Two aluminium levers, 20 mm thick, grip a welding gun's moving arm. Four M12 bolts go through, each tightened to 40 kN, but the lever's holes are 20 mm wide because insulating sleeves fill them and end 3 mm below the outer face. A bolt head is 18 mm across and its washer 24 mm. A part is needed on the outside of each lever to carry the heads and nuts, 600 a year in all.

The bolts stand 60 mm apart along the lever and 90 mm apart across it. Beyond the bolts, the lever's face continues at least 19 mm on both long sides. Weld spatter and damp reach the place.

The head would fall into the 20 mm hole. A 24 mm washer alone leaves a ring of 138 mm², and 40 kN on that is 290 MPa, more than the aluminium bears. A plate under the washers spreads the force: through 4 mm of steel it widens to about 32 mm, which gives 490 mm² and 82 MPa.

One plate for all four bolts can't shift or turn, unlike four loose discs. It measures 110 × 122 mm and ends 16 mm beyond the bolts across the lever, at least 3 mm inside the lever's edges. The bolt holes are 12.5 mm, and a 38 mm window opens the middle.

I cut it by laser from 4 mm S235 and zinc plate it against the damp. It stays flat, so there is nothing to bend.

The model, in FreeCAD:

```python
"""Washer plate. The origin is on the axis of the lever's hinge; x runs along the lever, y across it, and the plate lies on z = 0."""

import FreeCAD as App
import Part
from FreeCAD import Vector


def grid(us, vs):
    return [(u, v) for u in us for v in vs]


WASHER_PLATE_T = 4
LEVER_BOLTS = grid((121, 181), (17, -73))


def bolt_plate(bolts, margin, thickness, hole, window=()):
    (u0, v0), (u1, v1) = map(min, zip(*bolts)), map(max, zip(*bolts))
    plate = Part.makeBox(u1 - u0 + 2 * margin[0], v1 - v0 + 2 * margin[1], thickness,
                         Vector(u0 - margin[0], v0 - margin[1], 0))
    corners = [e for e in plate.Edges if e.BoundBox.ZLength > thickness / 2]
    plate = plate.makeFillet(6, corners)
    holes = [(hole, u, v) for u, v in bolts] + [(d, (u0 + u1) / 2, (v0 + v1) / 2) for d in window]
    return plate.cut([Part.makeCylinder(d / 2, thickness + 2, Vector(u, v, -1)) for d, u, v in holes])


def make_washer_plate():
    return bolt_plate(LEVER_BOLTS, (25, 16), WASHER_PLATE_T, 12.5, window=[38])


result = make_washer_plate()
Part.show(result)
```
